A dancing toy sways on two legs, and one shape should serve both sides, turned round; 400,000 are needed a year. From the hip axis (x outward, z up, y along the axis), the hip post is Ø5 to 5.3 between faces 12.1 mm apart. The crank's axis lies 31 mm inboard, with Ø14 eccentrics of 4.4 mm throw on both sides of a 1 mm web in the middle plane, one for each leg; rings limit the depth there to ±4.25. A Ø2.8 pin 14 mm inboard must be lifted. A stay's eye, about Ø6.5, lies 9 mm inboard and 11.5 below. A knurled Ø2.5 ankle pin sits 67 mm below, between cheeks 8.5 apart. About 44 mm down, the leg swings in a slot only 4.9 mm wide. Feet may be pulled sideways with 70 N.

The sideways pull governs: 70 N at the ankle puts 70 × 67/31 = 151 N on the crank end. So the yoke there is a closed loop with 6 mm sides, round a 23.3 × 14.3 mm slot that lets the eccentric run its full throw. It is estimated at 59 MPa against acetal's yield of 65, and needs a pull test.

The yoke is 3.3 mm thick and lies on one side of the middle plane. Turned round, the same leg passes on the other side of the web. A smaller slot in it lifts the Ø2.8 pin, and its lower edge bends round the stay's eye.

The shank is 8 mm deep with pockets on both faces, and thins to 4.4 mm only from 37 to 47.5 mm below the hip, where the slot is. The hub is 11.8 mm long so that the leg rocks little on its post. The ankle's eye holds the pin's knurl. Acetal slides on post and eccentric without bushes.

The part in CadQuery (millimetres):

```python
"""Leg. The right leg, about its hip. Its yoke lies to one side, so that the same piece, turned round, passes it as the left leg."""

import math
import cadquery as cq

PLATE = 1.6  # floors, inner walls, limbs and shoes
PIN_DRAFT = 0.6  # degrees
FIT = 0.1  # between pieces that lie in each other
PLAY = 0.25  # between pieces that move
LEAD_IN = 0.3
CRANK_Z = 85
THROW = 4.4
ECCENTRIC_D = 14
HIP_X = 31
ANKLE_Z = 18
LEG_L = CRANK_Z - ANKLE_Z
LEG_W, LEG_DEEP, LEG_FLANGE, LEG_HUB_D, LEG_HUB_L = 7.2, 8, 2.2, 9.4, 11.8
LEG_T = 4.4
LEG_WAIST = (-37, -47.5)
WAIST_RAMP = 2
THIGH = [(5.1, -36), (5.1, -12), (6, 0)]  # its outer edge
YOKE_T, YOKE_NECK, YOKE_SIDE, YOKE_END, YOKE_BLEND = 3.3, (-6, 9.5), 6, 3.2, 7  # closed, it bears a pull of 70 N at the foot
HIP_BORE = 5.4
ANKLE_PIN_D = 2.5
LINK_X = 17
LINK_PIN_D = 2.8
LINK_LEVER = HIP_X - LINK_X
PRESS = 0.03  # only holds pieces while they are put together: flats or a knurl carry the torque, and shoulders or walls trap them


def sin(degrees):
    return math.sin(math.radians(degrees))


def tan(degrees):
    return math.tan(math.radians(degrees))


def across(y):
    """The workplane at depth y, seen from behind."""
    return cq.Workplane("XZ", origin=(0, y, 0))


def beside(x):
    return cq.Workplane("YZ", origin=(x, 0, 0))


def rect(u0, u1, v0, v1, r=0):
    (u0, u1), (v0, v1) = sorted((u0, u1)), sorted((v0, v1))
    return [(u0, v0, r), (u1, v0, r), (u1, v1, r), (u0, v1, r)]


def around(u, v, w, h, r=0):
    return rect(u - w / 2, u + w / 2, v - h / 2, v + h / 2, r)


def slot(u, v, w, h):
    return around(u, v, w, h, min(w, h) / 2)


def outline(workplane, corners, grow=0.0):
    """A closed outline through corners (u, v, radius), moved outward by grow."""
    points, turns = [cq.Vector(u, v, 0) for u, v, _ in corners], []
    for k, (point, (_, _, r)) in enumerate(zip(points, corners)):
        a, b = (points[k - 1] - point).normalized(), (points[(k + 1) % len(points)] - point).normalized()
        half, middle, out = math.degrees(math.acos(a.dot(b))) / 2, (a + b).normalized(), grow if b.cross(a).z > 0 else -grow
        if r:
            centre = point + middle * (r / sin(half))
            turns.append([centre + (p - centre).normalized() * (r + out) for p in (point + a * (r / tan(half)), point, point + b * (r / tan(half)))])
        else:
            turns.append([point - middle * (out / sin(half))])
    path = workplane.moveTo(turns[0][0].x, turns[0][0].y)
    for turn, following in zip(turns, turns[1:] + turns[:1]):
        if len(turn) == 3:
            path = path.threePointArc(turn[1], turn[2])
        if (following[0] - turn[-1]).Length > 1e-5:
            path = path.lineTo(following[0].x, following[0].y)
    return path.wire().val()


def pad(corners, root, tip, on=across, draft=PIN_DRAFT):
    """A drafted rib, wall or pocket that has this outline at its tip."""
    start, end = on(root), on(tip)
    if not draft:
        return cq.Solid.extrudeLinear(outline(start, corners), [], end.plane.origin - start.plane.origin)
    return cq.Solid.makeLoft([outline(start, corners, abs(tip - root) * tan(draft)), outline(end, corners)], True)


def post(u, v, d, root, tip, draft=PIN_DRAFT):
    """A drafted boss or cored hole that is d across at its tip."""
    plane, length = cq.Plane(origin=(u, root, v), xDir=(0.8, 0, 0.6), normal=(0, tip - root, 0)), abs(tip - root)
    solid = cq.Solid.makeCone(d / 2 + length * tan(draft), d / 2, length) if draft else cq.Solid.makeCylinder(d / 2, length)
    return solid.moved(plane.location)


def hole(u, v, d, start, end):
    return post(u, v, d, start, end, 0)


def lead_in(u, v, d, mouth, way):
    """The chamfer at the mouth of a bore that runs this way (1 or -1) from there."""
    return post(u, v, d - 0.6, mouth, mouth + way * (LEAD_IN + 0.3), 45)


def flat_link(corners, half):
    """Drafted both ways from the middle plane."""
    return [pad(corners, 0, way * half) for way in (1, -1)]


def eye(z, d, half):
    return [hole(0, z, d, -half, half), lead_in(0, z, d, -half, 1), lead_in(0, z, d, half, -1)]


def waist(top, bottom):
    """The two notches that let a leg or stay through the torso's slot."""
    thin, deep = LEG_T / 2, LEG_DEEP / 2
    return [pad([(way * thin, top, 0), (way * thin, bottom, 0), (way * deep, bottom - WAIST_RAMP, 0), (way * deep, top + WAIST_RAMP, 0)], -LEG_W, LEG_W, beside, 0) for way in (1, -1)]


gap, w, deep, (low, high), (knee, shin) = ECCENTRIC_D + 0.3, LEG_W / 2, LEG_DEEP / 2, YOKE_NECK, LEG_WAIST
run = ECCENTRIC_D + 2 * (THROW + PLAY)
side, end, web, hip = gap / 2 + YOKE_SIDE, -HIP_X - run / 2 - YOKE_END, w - LEG_FLANGE, THIGH[-1][0]
yoke = [(hip, 0, 0), (hip, high, 7), (-6, high, 6), (-19, side, 12), (end, side, side - 1), (end, -side, side - 1), (-18, -side, 5), (-14.2, low, 4),
        (-w, low, YOKE_BLEND), (-w, low - YOKE_BLEND - 1, 0), (0, low - YOKE_BLEND - 1, 0)]  # it bends round the stay's eye
shank = [(-w, 0, 0), (-w, -LEG_L - w, w), (w, -LEG_L - w, w), (w, shin, 0), *((x, z, 0) for x, z in THIGH)]
pockets = [rect(-web, THIGH[0][0] - LEG_FLANGE, knee + WAIST_RAMP, low, 1), rect(-web, web, w - LEG_L, shin - WAIST_RAMP, 1)]

front, back = flat_link(shank, deep)
leg = cq.Workplane(obj=front).union(back)
for way in (1, -1):
    leg = leg.union(post(0, 0, LEG_HUB_D, 0, way * LEG_HUB_L / 2))
leg = leg.union(pad(yoke, deep - YOKE_T, deep))
leg = leg.cut(pad(slot(-HIP_X, 0, run, gap), 0, deep, draft=0))
leg = leg.cut(pad(slot(-LINK_LEVER, 0, LINK_PIN_D + 1, LINK_PIN_D + 2 * FIT), 0, deep, draft=0))
for notch in waist(knee, shin):
    leg = leg.cut(notch)
for pocket in pockets:
    for way in (1, -1):
        leg = leg.cut(pad(pocket, way * LEG_DEEP, way * PLATE / 2))
for bore in [*eye(0, HIP_BORE, LEG_HUB_L / 2), *eye(-LEG_L, ANKLE_PIN_D - PRESS, deep)]:
    leg = leg.cut(bore)

result = leg
```
